A gearbox's output is a sleeve that slides over the customer's shaft. It must come off again after years in damp rooms. Take the wheel's mid-plane as zero.

- Customer's shaft: 14 mm, passing right through, 5 mm key, 16.3 mm across the keyway; the finished bore is 14 H7.
- Bronze wheel: 28 H7 bore, 16 mm wide, centred on zero, pressed on from the minus side over a 5 x 5 x 14 round-ended key whose top is 16 mm from the axis. Expect the press to close the bore by up to 0.01 mm.
- Two ball bearings: 25 mm bore, from 10.5 to 19.5 mm on each side.
- Two lip seals for 25 mm, from 20 to 27 mm on each side.
- The case's mouths end 32 mm each side; stay inside them.

It turns at 14 rpm either way with 15 Nm, and 1,000 N may pull across either end. Quantity: 30,000 a year.

Rust in the bore would lock the sleeve to the customer's shaft, so I choose 304 stainless, turned from bar. It stays soft, which the seals accept at 14 rpm: the surface moves at only 0.02 m/s.

The sleeve is 55 mm long, just past the seals. The wheel seat is 28.04 mm, for a press fit, and ends at a 30.4 mm shoulder that places the wheel. The key lies in a closed seat opposite the bore's keyway, where 4 mm of wall remains under it; on the same side it would be 1.7 mm.

Bearing journals are 25.01 mm. The seal tracks are 24.92 mm, so the bearings slide over them without scraping. Chamfered ends lead the seal lips on. Wheel seat, journals and tracks are ground in one holding.

I ream the bore to 14.01 mm, since the pressed wheel closes it. With 1,000 N at the end, bending at the bearing's centre is 12.5 Nm, about 9 MPa before allowing for the keyway.

The part in CadQuery (millimetres):

```python
"""Hollow shaft."""

import cadquery as cq

OUTPUT_BEARING = (25, 42, 9)
SHAFT_R = OUTPUT_BEARING[0] / 2
TIGHT = 0.005
TRACK_STEP = 0.04  # on the radius: seal tracks lie within h11 below the journals, so that the bearings pass clear of them
EDGE = 0.5
BEARING_X = 19.5
COLLAR_X = BEARING_X - OUTPUT_BEARING[2]
SHAFT_HALF = 27.5
BORE_EDGE = 1
SEAL_LEAD = 1
OUTPUT_BORE, OUTPUT_KEY, OUTPUT_KEY_TOP = 14, 5, 9.3  # DIN 6885 key
REAMED_BORE = OUTPUT_BORE + 0.01  # closes to 14 H7 under the pressed rim
COLLAR_R, RIM_BORE_R, RIM_PRESS = 15.2, 14, 0.02  # 28 H7/s6
RIM_KEY = 5
RIM_KEY_L = 14
RIM_KEY_FLOOR = 11
RIM_HUB_W = 16
KEY_SEAT = cq.Plane(origin=(-RIM_KEY_FLOOR, 0, 0), xDir=(0, 0, 1), normal=(-1, 0, 0))


def make_wheel_key():  # DIN 6885 A
    return cq.Workplane(KEY_SEAT).slot2D(RIM_KEY_L, RIM_KEY).extrude(RIM_KEY)


journal, track, seat, bore = SHAFT_R + TIGHT, SHAFT_R - TRACK_STEP, RIM_BORE_R + RIM_PRESS, REAMED_BORE / 2
end = [(journal, COLLAR_X), (journal, BEARING_X), (track, BEARING_X), (track, SHAFT_HALF - SEAL_LEAD), (track - EDGE, SHAFT_HALF),
       (bore + BORE_EDGE, SHAFT_HALF), (bore, SHAFT_HALF - BORE_EDGE)]
middle = [(seat - EDGE / 2, -COLLAR_X), (seat, SEAL_LEAD - COLLAR_X), (seat, RIM_HUB_W / 2),  # the wheel's seat and shoulder
          (COLLAR_R, RIM_HUB_W / 2), (COLLAR_R, COLLAR_X)]

output_keyway = cq.Workplane("XY").box(OUTPUT_KEY_TOP, OUTPUT_KEY, 2 * SHAFT_HALF, centered=(False, True, True))

shaft = (
    cq.Workplane("XZ")
    .polyline(middle + end + [(r, -z) for r, z in end[::-1]])
    .close()
    .revolve(360, (0, 0, 0), (0, 1, 0))
    .cut(output_keyway)
    .cut(make_wheel_key())
)

result = shaft
```
